Datum: upright axis at bench level, x rearward, y across, z up.
- Turns on the first joint of a robot arm and carries the second joint, whose axis lies across at x -100, z 320.
- Below: gear output, 76 mm across, face at z 174, twelve M4 on a 57 circle. A buffered stop pin, 12 mm across, stands at x 68 up to z 195. Travel is 170 degrees each way.
- Upper arm: hub between y ±55.5, radius 57, with a boss 66 mm across that reaches y 57 in front of the bearing; swings 160 degrees forward, 65 back. Its own buffered stop pin, 12 mm across, 79 mm from the axis and out to y 62.5, lands on the edge of this part's cheek at 161 degrees forward.
- Second gear: 80 mm body, 94 mm flange seated at y -64, sixteen M3 on an 87 circle.
- Opposite: ball bearing, 78 mm outside, y 60 to 70.
- Motor: 60 mm square, 115 long, shaft at x -10, z 250, on a plate seated at y -64.
- A cable harness rises through the middle.
- A moulded hood closes the top and rear over the motor to IP40, on two M3 screws at x 21, y ±44. A battery board stands under it.
- Peak 137 N m at either joint. Painted cell, indoors, 1,000 yearly.

The two joints call for a fork on a hollow neck. I gravity die cast it in A356, with a sand core between the cheeks, and bore the gear and bearing seats in one clamping so that they share an axis.

The cheeks' inner faces stand at 58 mm, 2.5 mm clear of the hub's flanks. Each cheek is 7.5 mm thick at its floor, with a rim out to 80 mm that carries a cover. The cheeks run back and down in a peanut outline, so that one cover hides both gear and motor. The motor lies across the neck through a window in the near cheek, which keeps its 115 mm length inside the width.

The floor over the first gear's output is 8 mm thick. A 10 mm wide lug at x -68 meets the buffered pin: asin(11 / 68) = 9.3 degrees short of half a turn, so at 170.7. A buttress backs it. Two more lugs hold bumpers for the arm's backward swing.

The model, in FreeCAD:

```python
"""Shoulder."""

import math

import FreeCAD as App
import Part
from FreeCAD import Vector

J2_X, J2_Z = -100, 320
UP = Vector(0, 0, 1)
DOWN = Vector(0, 0, -1)
NEAR = Vector(0, -1, 0)
FAR = Vector(0, 1, 0)
SIDES = (-1, 1)
DRAFT, MOULD_DRAFT = 1, 1.5
RIM = 4
SKIN = 2.5
LEAD_IN = 0.5
REAM_ROOM = 0.6
SLIP = 0.04
PITCH = {2.5: 0.45, 3: 0.5, 4: 0.7, 5: 0.8, 6: 1, 8: 1.25}
CLEAR = {2.5: 2.9, 3: 3.4, 4: 4.5, 5: 5.5, 6: 6.6}
J1_OUTD, J1_OPCD, J1_ON, J1_OM, J1_BORE = 76, 57, 12, 4, 29
J2_OD, J2_PCD, J2_N, J2_M, J2_BODY = 94, 87, 16, 3, 80
PILOT = 2  # each output sits this deep in its link
J2_MOTOR_SIDE = 60
J2_BELT = (60, 60, 136)  # HTD 3M: motor, driven, teeth
BELT_PITCH = 3
TENSION = 1.5  # a motor plate slides so far each way
SIDE_BEARING = (60, 78, 10)
SETTING_PIN = 4
MARK_R, MARK_H = 2.5, 1  # the small cast ribs by which a joint is lined up by eye
EARTH_FACE = 11
EARTH_SPOT = 1


def pitch_radius(teeth):
    return teeth * BELT_PITCH / (2 * math.pi)


def centres(motor, driven, teeth):
    """Distance between the pulleys that an endless belt asks for."""
    a, b = pitch_radius(driven), pitch_radius(motor)
    c = teeth * BELT_PITCH / 2
    for _ in range(20):
        slant = math.asin((a - b) / c)
        c = (teeth * BELT_PITCH - a * (math.pi + 2 * slant) - b * (math.pi - 2 * slant)) / (2 * math.cos(slant))
    return c


def polar(r, angle, centre=(0, 0)):
    return centre[0] + r * math.cos(math.radians(angle)), centre[1] + r * math.sin(math.radians(angle))


def circle_of(n, pcd, centre=(0, 0)):
    """A bolt circle; it straddles the first axis."""
    return [polar(pcd / 2, 180 / n + k * 360 / n, centre) for k in range(n)]


def pairs(*spots):
    return [(a, s * b) for a, b in spots for s in SIDES]


STOP_R = 68
J1_SETTING = (54, 46)
J1_OUT = 174
J2 = (J2_X, J2_Z)
PEANUT_TILT, HUB_R, LOBE_R, LOBE_FROM, LOBE_TO, WAIST_R = -38, 56, 50, 92, 117, 55
PEANUT_SCREWS = [(0, 52, 90), (0, -52, -90), (LOBE_TO, 46, 90), (LOBE_TO, -46, -90)]  # along, across, way of the notch
CHEEK_IN = 58
CHEEK_FLOOR = 65.5
SEAM = 80
NECK_FRONT, NECK_REAR, NECK_TOP, NECK_IN, DECK_LOW, DECK = -66, 56, 300, 52, 196, 203
NECK_BROW, NECK_CHIN = (-6, NECK_TOP), (-51, 278)  # the slope that the upper arm leans back over
HOOD_GAP = 0.6  # between the hood's open edges and the casting, for IP40
NECK = [(NECK_FRONT, DECK_LOW), (NECK_REAR + 1, DECK_LOW), (NECK_REAR - HOOD_GAP, 285.7), (32.5, NECK_TOP), NECK_BROW, NECK_CHIN, (NECK_FRONT, 246)]
TAIL_X, TAIL_HALF, HOOD_HALF = 80, 30, 57
TURRET_R, TURRET_IN, TURRET_FLOOR = 58, 42, 8
STOP_LUG, STOP_LUG_LOW, STOP_LUG_TOP, FLUTE_R = 10, 189, 206, 18  # the lug meets the stop pin at 170.7 degrees
BUMPERS = pairs((-14, 45))
BUMPER_Z = 290
BUMPER_D = 12
BUMPER_LUG = 8.5
HOOD_SCREWS, HOOD_RECESS = pairs((21, 44)), 10
SHOULDER_MOUNTS = [(49, 254), (49, 214)]
MOUNT_THREAD, MOUNT_BOSS_R, MOUNT_BOSS_H = 5.5, 4.5, 3  # they end blind, in bosses
J2_SETTING, SHOULDER_EARTH = 47.5, Vector(-36, CHEEK_FLOOR, 294)
J2_SEAT = 64
J2_BOSS = 70
J2_CENTRES = centres(*J2_BELT)
J2_MOTOR_AT = polar(J2_CENTRES, PEANUT_TILT, J2)
J2_SLOTS = [polar(37.5, a) for a in (0, 78, 180, 270)]  # each clear of the belt
BOARD_X = 54
BOARD_HOLES = [(-3, -39), (-3, 39), (15, 0)]


def at_y(y, spots):
    return [Vector(x, y, z) for x, z in spots]


def at_z(z, spots):
    return [Vector(x, y, z) for x, y in spots]


def shifted(spots, by):
    return [(a + by[0], b + by[1]) for a, b in spots]


def sink(body, table):
    """Cuts a table of holes into the body."""
    for kind, at, out, d, depth in table:
        inward = out * -1
        body = body.cut([Part.makeCylinder(d / 2, depth, p, inward) for p in at])
        if kind == "tap":
            body = body.cut([Part.makeCylinder((d - PITCH[d]) / 2, depth + 2 * PITCH[d], p, inward) for p in at])
        if kind == "ream":
            body = body.cut([Part.makeCylinder(d / 2 - 0.1, depth + REAM_ROOM, p, inward) for p in at])
        if kind == "fit":
            body = body.cut([Part.makeCone(d / 2 + LEAD_IN, d / 2 - LEAD_IN, 2 * LEAD_IN, p, inward) for p in at])
    return body


def fall(height, draft):
    """How far a wall with draft leans over a height."""
    return height * math.tan(math.radians(draft))


def prism(points, low, high):
    """A plan outline (x, y), drawn from one height to another."""
    wire = Part.makePolygon(at_z(low, [*points, points[0]]))
    return Part.Face(wire).extrude(Vector(0, 0, high - low))


def across(points, y0, y1):
    """A side outline (x, z), drawn from y0 to y1."""
    wire = Part.makePolygon(at_y(y0, [*points, points[0]]))
    return Part.Face(wire).extrude(Vector(0, y1 - y0, 0))


def parted(a0, a1, b0, b1, half):
    """A rectangular side outline with its draft to both sides of the parting."""
    i = fall(half, DRAFT)
    plan = [(a0 + i, -half), (a1 - i, -half), (a1, 0), (a1 - i, half), (a0 + i, half), (a0, 0)]
    section = [(-half, b0 + i), (0, b0), (half, b0 + i), (half, b1 - i), (0, b1), (-half, b1 - i), (-half, b0 + i)]
    wire = Part.makePolygon([Vector(a0 - 1, y, z) for y, z in section])
    lengthwise = Part.Face(wire).extrude(Vector(a1 - a0 + 2, 0, 0))
    return prism(plan, b0 - 1, b1 + 1).common(lengthwise)


def stud(r, centre, y0, y1, draft):
    """A round boss on a side, narrowing from y0 to y1."""
    height = abs(y1 - y0)
    cone = Part.makeCone(r, r - fall(height, draft), height)
    turn = App.Rotation(Vector(1, 0, 0), -90 if y1 > y0 else 90)
    return cone.transformed(App.Placement(Vector(centre[0], y0, centre[1]), turn).toMatrix())


def tongue(spot, width, length, low, high):
    """A round-ended strip from (x, y) outward at an angle."""
    x, y, angle = spot
    along = Vector(*polar(1, angle), 0)
    end = along * (width / 2)
    side = Vector(-end.y, end.x, 0)
    a = Vector(x, y, low)
    b = a + along * length
    wire = Part.Wire([
        Part.LineSegment(a - side, b - side).toShape(),
        Part.Arc(b - side, b + end, b + side).toShape(),
        Part.LineSegment(b + side, a + side).toShape(),
        Part.Arc(a + side, a - end, a - side).toShape(),
    ])
    return Part.Face(wire).extrude(Vector(0, 0, high - low))


def rod(d, low, high, at=(0, 0)):
    return Part.makeCylinder(d / 2, high - low, Vector(*at, low))


def peanut(inset, z):
    """Outline of the shoulder's cheeks: J2 at the origin, the motor along x."""
    hub, lobe, waist = HUB_R - inset, LOBE_R - inset, WAIST_R + inset
    a, b = hub + waist, lobe + waist
    # centre of the waist's arc, and where it touches the hub and the lobe
    x = (a**2 - b**2 + LOBE_FROM**2) / (2 * LOBE_FROM)
    y = math.sqrt(a**2 - x**2)
    hx, hy = x * hub / a, y * hub / a
    lx, ly = LOBE_FROM + (x - LOBE_FROM) * lobe / b, y * lobe / b
    mx, my = polar(lobe, (90 + math.degrees(math.atan2(y, x - LOBE_FROM))) / 2, (LOBE_FROM, 0))

    def arc(*points):
        return Part.Arc(*at_z(z, points)).toShape()

    def line(*points):
        return Part.LineSegment(*at_z(z, points)).toShape()

    return Part.Wire([
        arc((hx, hy), (-hub, 0), (hx, -hy)),
        arc((hx, -hy), (x, waist - y), (lx, -ly)),
        arc((lx, -ly), (mx, -my), (LOBE_FROM, -lobe)),
        line((LOBE_FROM, -lobe), (LOBE_TO, -lobe)),
        arc((LOBE_TO, -lobe), (LOBE_TO + lobe, 0), (LOBE_TO, lobe)),
        line((LOBE_TO, lobe), (LOBE_FROM, lobe)),
        arc((LOBE_FROM, lobe), (mx, my), (lx, ly)),
        arc((lx, ly), (x, y - waist), (hx, hy)),
    ])


ON_SHOULDER = App.Placement(Vector(J2_X, 0, J2_Z), App.Rotation(Vector(0, -1, 0), PEANUT_TILT) * App.Rotation(Vector(1, 0, 0), 90))
DECK_PLAN = [(0, -HOOD_HALF), (NECK_REAR + 2, -HOOD_HALF), (TAIL_X, -TAIL_HALF), (TAIL_X + 0.6, 0), (TAIL_X, TAIL_HALF), (NECK_REAR + 2, HOOD_HALF), (0, HOOD_HALF)]
SHOULDER_SCREWS = [(p.x, p.z) for p in [ON_SHOULDER.multVec(Vector(x, y, 0)) for x, y, _ in PEANUT_SCREWS]]
NECK_ROOM = [(NECK_FRONT + 8, DECK), (TAIL_X, DECK), (TAIL_X, NECK_TOP + 2), (-34, NECK_TOP + 2), (NECK_FRONT + 8, 247)]
SHOULDER_POSTS, NECK_POST = [(-60, 266)], Vector(7, 45.5, DECK)
BOARD_SPOTS = shifted(BOARD_HOLES, (BOARD_X, 0))


def cheeks():
    """The near and the far cheek, each with its pocket less the bosses for the cover's screws"""
    lean = fall(SEAM - CHEEK_IN, DRAFT)
    cheek = Part.makeLoft([peanut(-0.4, CHEEK_IN), peanut(-0.4 + lean, SEAM)], True, True)
    depth = SEAM - CHEEK_FLOOR
    lean = fall(depth, MOULD_DRAFT)
    pocket = Part.makeLoft([peanut(RIM + lean, CHEEK_FLOOR), peanut(RIM, SEAM)], True, True)
    for x, y, way in PEANUT_SCREWS:
        foot = Vector(x, y, CHEEK_FLOOR)
        boss = Part.makeCone(7 / 2 + lean, 7 / 2, depth, foot)
        boss.rotate(foot, Vector(0, 0, 1), way)
        pocket = pocket.cut(boss)
    near = cheek.cut(pocket)
    far = near.mirror(Vector(0, 0, 0), Vector(0, 0, 1))
    return [c.transformed(ON_SHOULDER.toMatrix()) for c in (near, far)]


def shoulder_windows():
    """For the motor in the near cheek and for the harness in the far one"""
    (x, z), reach = J2_MOTOR_AT, J2_MOTOR_SIDE / 2 + 2.5
    depth = CHEEK_FLOOR - NECK_IN + 1
    motor = Part.makeBox(2 * reach, depth, 2 * reach, Vector(x - reach, -CHEEK_FLOOR, z - reach))
    motor = motor.makeFillet(8, [e for e in motor.Edges if e.Length < reach])
    harness = Part.makeCylinder(41, depth, Vector(x + 2, NECK_IN - 1, z - 2), FAR)
    harness = harness.common(Part.makeBox(NECK_REAR - NECK_FRONT, depth, z + reach - 2 - DECK, Vector(NECK_FRONT, NECK_IN - 1, DECK)))
    return [motor, harness]


def shoulder_casting():
    body = prism(DECK_PLAN, DECK_LOW, DECK).fuse(across(NECK, -CHEEK_IN, CHEEK_IN))
    body = body.common(parted(NECK_FRONT, 2 * TAIL_X, DECK_LOW, J2_Z, CHEEK_IN))
    body = body.cut(across(NECK_ROOM, -NECK_IN, NECK_IN))
    for x, y in HOOD_SCREWS:  # lugs under the hood
        body = body.fuse(tongue((x, y, math.copysign(90, y)), HOOD_RECESS, 8, NECK_TOP - SKIN - 8, NECK_TOP - SKIN))
    for x, y in BUMPERS:
        body = body.fuse(tongue((x, y, math.copysign(90, y)), BUMPER_D - 2, 7, BUMPER_Z - BUMPER_LUG, BUMPER_Z))
    body = body.fuse(rod(2 * TURRET_R - 1, J1_OUT - PILOT, DECK_LOW + 3))
    body = body.cut(rod(2 * TURRET_IN, J1_OUT + TURRET_FLOOR + 2, DECK + 1))
    body = body.fuse(tongue((-STOP_R, 0, 0), STOP_LUG, 2, DECK_LOW, STOP_LUG_TOP))
    body = body.fuse(tongue((-STOP_R, 0, 0), STOP_LUG, 12, STOP_LUG_LOW, DECK_LOW + 1))
    body = body.fuse(prism([(-STOP_R + 2, 0), *pairs((-STOP_R + 2 + STOP_LUG, STOP_LUG))], STOP_LUG_LOW, DECK_LOW + 1))  # its buttress
    body = body.removeSplitter()
    body = body.cut(rod(2 * FLUTE_R, STOP_LUG_TOP, NECK_TOP, (NECK_FRONT + 3.5 - FLUTE_R, 0)))  # flute over the stop lug
    for s in SIDES:
        for spot in SHOULDER_MOUNTS:
            body = body.fuse(stud(MOUNT_BOSS_R, spot, s * NECK_IN, s * (NECK_IN - MOUNT_BOSS_H), 5))
    for cheek in cheeks():
        body = body.fuse(cheek)
    body = body.fuse(stud(MARK_R, polar(HUB_R + 0.4 + MARK_H - MARK_R, 180, J2), -CHEEK_IN, -J2_SEAT, DRAFT))
    body = body.fuse(stud(SIDE_BEARING[1] / 2 + 4, J2, CHEEK_FLOOR, J2_BOSS, 3))
    body = body.removeSplitter()
    for window in shoulder_windows():
        body = body.cut(window)
    return body.removeSplitter()


# kind (drill, ream, tap, pocket, or fit: bored, with a lead-in), at, out, d, depth
SHOULDER_HOLES = [
    # the reducer in the near cheek, the floating ball bearing in the far one
    ("pocket", at_y(-CHEEK_FLOOR, [J2]), NEAR, J2_OD + 1, CHEEK_FLOOR - J2_SEAT),  # reducer face
    ("fit", at_y(-J2_SEAT, [J2]), NEAR, J2_BODY, J2_SEAT - CHEEK_IN + 1),  # reducer seat
    ("tap", at_y(-J2_SEAT, circle_of(J2_N, J2_PCD, J2)), NEAR, J2_M, J2_SEAT - CHEEK_IN + 1.5),  # reducer
    ("fit", at_y(J2_BOSS, [J2]), FAR, SIDE_BEARING[1] + SLIP / 2, J2_BOSS - CHEEK_IN + 1),  # bearing seat
    ("tap", at_y(-J2_SEAT, shifted(J2_SLOTS, J2_MOTOR_AT)), NEAR, 4, 8.5),  # motor plate
    *[("tap", at_y(s * SEAM, SHOULDER_SCREWS), Vector(0, s, 0), 3, 7) for s in SIDES],  # cover
    ("tap", at_y(CHEEK_FLOOR, SHOULDER_POSTS), FAR, 4, 9),  # tie post
    ("fit", [Vector(0, 0, J1_OUT - PILOT)], DOWN, J1_OUTD, PILOT),  # output pilot
    ("fit", [Vector(0, 0, J1_OUT)], DOWN, J1_BORE + 1, TURRET_FLOOR + 3),  # sleeve seat
    ("tap", at_z(J1_OUT, circle_of(2, J1_BORE + 8)), DOWN, 2.5, TURRET_FLOOR + 3),  # sleeve
    ("pocket", [Vector(0, 0, J1_OUT + TURRET_FLOOR + 2)], UP, 70, 2),  # face under the output screws
    ("drill", at_z(J1_OUT, circle_of(J1_ON, J1_OPCD)), DOWN, CLEAR[J1_OM], TURRET_FLOOR + 3),  # output screws
    ("ream", at_z(DECK_LOW, [J1_SETTING]), DOWN, SETTING_PIN, DECK - DECK_LOW),  # J1 setting pin
    ("ream", [Vector(J2_X, CHEEK_FLOOR, J2_Z + J2_SETTING)], FAR, SETTING_PIN, CHEEK_FLOOR - CHEEK_IN),  # J2 setting pin
    ("tap", at_z(BUMPER_Z, BUMPERS), UP, 4, BUMPER_LUG + 1),  # bumpers
    *[("tap", at_y(s * CHEEK_IN, SHOULDER_MOUNTS), Vector(0, s, 0), 3, MOUNT_THREAD) for s in SIDES],  # user mounts
    ("pocket", [SHOULDER_EARTH], FAR, EARTH_FACE, EARTH_SPOT),  # earth face
    ("tap", [SHOULDER_EARTH - FAR * EARTH_SPOT], FAR, 4, 9),  # earth screw
    ("tap", at_z(DECK_LOW, BOARD_SPOTS), DOWN, 3, 9),  # board
    ("tap", [NECK_POST], UP, 4, 7),  # tie post
    ("tap", at_z(NECK_TOP - SKIN, HOOD_SCREWS), UP, 3, 9.5),  # hood
]


def j2_plate(grow=0):
    """Room for the motor plate, from its seat out to the seam"""
    depth, half = SEAM - J2_SEAT, 40.4 + grow
    plate = Part.makeCylinder(43.5 + grow, depth, Vector(J2_CENTRES, 0, J2_SEAT))
    plate = plate.common(Part.makeBox(2 * LOBE_R, 2 * half, depth, Vector(J2_CENTRES - LOBE_R, -half, J2_SEAT)))
    return plate.transformed(ON_SHOULDER.toMatrix())


shoulder = shoulder_casting().cut(j2_plate(TENSION))
shoulder = sink(shoulder, SHOULDER_HOLES)

result = shoulder.removeSplitter()
Part.show(result)
```
